The upper and lower skins of a drone's right wing, each 1.5 mm thick, meet at a leading edge swept 28° and need a backing there to be glued to, from 10 to 308 mm outboard of the root. It meets the root rib at 10 mm, and the next of the backing's three lengths at 308 mm. Behind the edge the wing's section rises to its crest 84 mm back at the root and 75 mm back at 308 mm, where it is 23 to 20 mm above and 13.5 to 12.7 mm below the chord plane. The main spar's front face runs 28 mm ahead of the line of crests, and ribs join its other side 130 and 240 mm out along it. In a hard turn the air loads this nose with about 4 kPa, which must not dent the section. One is fitted per aircraft, 40 a year.

The backing has to match a tapering, swept nose from inside, and it must hold the thin skins in shape between edge and spar. I sinter it in PA12, which gives the taper and the ribs in one piece.

It is a channel with a 1.6 mm wall that ends 13 mm behind the leading edge. Its outside lies 0.1 mm inside both skins, so each laps on it and the joint doesn't depend on two thin edges meeting.

Two ribs, 3 mm thick, run back from the channel in line with those behind the spar, so the section is held at the same stations on both sides. They stop 2 mm short of the spar. If they touched it, the strip could not bed fully into the skins' nose.

The ends each leave 0.1 mm for glue to the neighbouring pieces.

The part in CadQuery (millimetres):

```python
"""Right nose strip A."""

import math
import cadquery as cq

BOND = 0.1  # glue line
PLY_THIN = 3
PLY_FRAME = 6
PLY_SPAR = 12
SWEEP = 28
PANEL = 915
ROOT_SECTION = (280, 84, 23, 13.5)  # chord, place of the crest, height above and below the chord
TIP_SECTION = (194, 58, 13, 11)  # less camber than the root, for washout
ELEVON_CHORD = 55
KNEE_HEIGHT, EDGE_HEIGHT = {1: 8, -1: 6}, 2  # above and below the chord: the straight trailing wedge
SKIN = 1.5
TIP_LEAD = PANEL * math.tan(math.radians(SWEEP))
SPAR_SWEEP = math.degrees(math.atan2(TIP_LEAD + TIP_SECTION[1] - ROOT_SECTION[1], PANEL))
SPAR = cq.Location((ROOT_SECTION[1], 0, 0), (0, 0, 1), -SPAR_SWEEP)  # y along the line of the crests
MAIN_SPAR_BACK = -16
RIBS = [(130, PLY_FRAME), (240, PLY_FRAME), (400, PLY_THIN), (565, PLY_THIN), (720, PLY_THIN), (875, PLY_THIN)]  # place along the spar, thickness
ROOT_RIB = 10
TIP_RIB = 12
NOSE_STRIP, NOSE_STRIP_Y = (13, 1.6), (ROOT_RIB, 308, 606, PANEL - TIP_RIB)  # depth, wall; where its three lengths meet
NOSE_RIB, NOSE_RIB_GAP = 3, 2  # the gap to the spar lets the strip bed into the skins' nose


def between(a, b, share):
    return [u + (v - u) * share for u, v in zip(a, b)]


def block(xs, ys, zs, at):
    """A box between these limits, in the coordinates of at."""
    middle = cq.Location((sum(xs) / 2, sum(ys) / 2, sum(zs) / 2))
    return cq.Workplane(cq.Plane(at * middle)).box(abs(xs[1] - xs[0]), abs(ys[1] - ys[0]), abs(zs[1] - zs[0]))


def wide(size, middle=0.0):
    return (middle - size / 2, middle + size / 2)


def foil(lead, chord, crest, height, side, wall=0.0):
    """Bezier points (x, z) of one side of the wing's section: nose, back, trailing wedge and its edge."""
    nose, knee_x, tail = lead + 1.12 * wall, lead + chord - ELEVON_CHORD, lead + chord - 1.08 * wall
    top, knee, edge = height - wall, KNEE_HEIGHT[side] - wall, EDGE_HEIGHT - wall
    crest, slope = lead + crest, (KNEE_HEIGHT[side] - EDGE_HEIGHT) / ELEVON_CHORD
    run, wedge_end = knee_x - crest, (tail - edge, knee - slope * (tail - edge - knee_x))
    curves = [[(nose, 0), (nose, 0.6 * top - 0.3 * wall), (nose + 0.4 * (crest - nose), top), (crest, top)],
              [(crest, top), (crest + 0.35 * run, top), (knee_x - 0.3 * run, knee + 0.3 * run * slope), (knee_x, knee)],
              [(knee_x, knee), wedge_end], [wedge_end, (tail, edge), (tail, 0)]]
    return [[(x, side * z) for x, z in curve] for curve in curves]


def wing_foil(y, side, wall=0.0):
    chord, crest, above, below = between(ROOT_SECTION, TIP_SECTION, y / PANEL)
    return foil(TIP_LEAD * y / PANEL, chord, crest, above if side > 0 else below, side, wall)


def nose_body(start, end, wall):
    """The room in the wing ahead of its crests."""
    def wire(y):
        upper, lower = [wing_foil(y, side, wall)[0] for side in (1, -1)]
        return (
            cq.Workplane("XZ", origin=(0, y, 0))
            .bezier(upper)
            .lineTo(*lower[-1])
            .bezier(lower[::-1])
            .wire()
            .val()
        )
    return cq.Workplane(obj=cq.Solid.makeLoft([wire(start), wire(end)], True))


def nose_strip(k):  # both skins lap on it at the leading edge, and its two ribs keep their section
    (depth, wall), (start, end) = NOSE_STRIP, NOSE_STRIP_Y[k:k + 2]
    room = nose_body(start - 2, end + 2, SKIN + BOND + wall).union(
        block((depth, 120), (-50, 1100), (-30, 30), cq.Location((0, 0, 0), (0, 0, 1), -SWEEP))
    )
    for station, _ in RIBS[2 * k:2 * k + 2]:
        room = room.cut(
            block((-120, MAIN_SPAR_BACK - PLY_SPAR - NOSE_RIB_GAP), wide(NOSE_RIB, station), (-31, 31), SPAR)
        )
    return nose_body(start + BOND, end - BOND, SKIN + BOND).cut(room)


result = nose_strip(0)
```
